Behind this cover lie a field robot's fuses and its controller. The user opens it with one hand tool, often in the rain.

- It closes a doorway 184 mm wide and 192 mm high, with 6 mm corners, in a flat upright wall of 3 mm aluminium.
- Free flat wall round the doorway's centre: 120 mm to each side, where air filters begin, and 123 mm upward, where the wall bends.
- The wall can take closed M5 threads anywhere in that margin.
- The seal is a 3 mm foam gasket, which must be squeezed to 2 mm all round and no further.
- No load but the foam's pressure and handling.
- Bare hands hold it by its edges.
- Rain and dust, years of sun.

We need five a year.

A flat plate closes a flat wall, so this is one laser-cut piece of 3.04 mm 5052, tumbled to take the edges off and powder coated.

I make it 232 x 240 mm. That overlaps the doorway by 24 mm on every side and stays 4 mm clear of the filters and about 3 mm below the wall's bend.

Eight M5 screws run down the middle of the overlap, 12 mm from the door's edge and 12 mm from the opening. They stand 104 mm apart across and 108 mm up, so no stretch of foam is far from a screw.

The holes are 7 mm, which gives the screws 2 mm of play to find eight fixed threads. A 2 mm spacer on each screw stops the door at the right squeeze. Corners of 6 mm match the doorway's.

CAD program (FreeCAD, mm):

```python
"""Rear door."""

import FreeCAD as App
import Part
from FreeCAD import Vector

T = 3.04  # 5052 sheet
COVER_HOLE = 7
COVER_R = 6
DOOR = (232, 240)
DOOR_SCREWS = [(x, y) for x in (-104, 0, 104) for y in (-108, 0, 108) if x or y]
Z = Vector(0, 0, 1)


def drill(shape, d, depth, way, places):
    """Holes that start at the places and run along way."""
    return shape.cut([Part.makeCylinder(d / 2, depth, Vector(x, y, 0), way) for x, y in places])


def slab(width, length, radius, height):
    """A plate with round corners."""
    box = Part.makeBox(width, length, height, Vector(-width / 2, -length / 2, 0))
    corners = [e for e in box.Edges if e.BoundBox.ZLength > height / 2]
    return box.makeFillet(radius, corners)


size = DOOR
screws = DOOR_SCREWS

plate = slab(*size, COVER_R, T)
plate = drill(plate, COVER_HOLE, T, Z, screws)

result = plate
Part.show(result)
```
